Wooden drawers in a bookcase need a strip at each side to keep them straight, and one over each side to stop them tipping when open. One part should do both jobs.

- Beside a drawer it stands on a deck 18 mm thick. Two strips share the 44 mm between neighbouring drawer openings. The drawers themselves are 46 mm apart, so each has 1 mm of play beside its strip.
- Above a drawer it hangs under a top board 18 mm thick, and fills the 32 mm down to the drawer opening.
- The boards are at least 422 mm deep, measured from the back of the front frame. They are solid wood and move up to 1 % in that direction.
- The drawer sides are 12 mm thick and slide along the strip. Fully open, their rear ends are 70 mm behind the frame and press up with 70 N on each strip.
- 16 for each bookcase, 960 a year.

Both places can take the same section if it is 22 wide, half of the 44 mm between drawer openings, and 32 high, the room over the opening. I cut it 380 mm long from pine and wax it, because the drawers rub on it. Starting at the frame, it covers the point where the open drawer presses up. There the load goes straight into the board above and not into the screws.

Two 4 × 45 screws pass through the 32 mm and enter the 18 mm boards by 13 mm. The strip lies across the boards' grain, so only the front screw, 40 mm from the end, has a round hole. The rear one, at 340 mm, has a countersunk slot with about 4 mm of travel each way. Sawing and routing are enough.

CAD program (CadQuery, mm):

```python
"""Drawer guide. Guides a drawer from the side, or from above as its kicker."""

import cadquery as cq

BASE_HEIGHT = 955
BOARD = 18
DRAWER_OPENING = (772, 905)
GUIDE, GUIDE_LONG, GUIDE_SCREWS = 22, 380, (40, 340)
GUIDE_HIGH = BASE_HEIGHT - BOARD - DRAWER_OPENING[1]
CLEARANCE = {3: 3.2, 4: 4.5}
COUNTERSINK, SLOT, SLOT_TRAVEL = 8, 4.8, 8  # for 4 mm screws

guide = (
    cq.Workplane("XY")
    .box(GUIDE_LONG, GUIDE, GUIDE_HIGH, centered=(False, True, False))
    .faces(">Z")
    .workplane(origin=(0, 0, GUIDE_HIGH))
    .moveTo(GUIDE_SCREWS[0], 0)
    .cskHole(CLEARANCE[4], COUNTERSINK, 90)
)

# The room of a countersunk slot along x: it lets the wood move.
guide = (
    guide.moveTo(GUIDE_SCREWS[1], 0)
    .slot2D(SLOT_TRAVEL + SLOT, SLOT)
    .cutThruAll()
    .edges(
        cq.selectors.BoxSelector(
            (GUIDE_SCREWS[1] - SLOT_TRAVEL, -SLOT, GUIDE_HIGH - 0.1),
            (GUIDE_SCREWS[1] + SLOT_TRAVEL, SLOT, GUIDE_HIGH + 0.1),
        )
    )
    .chamfer((COUNTERSINK - SLOT) / 2)
)

result = guide
```
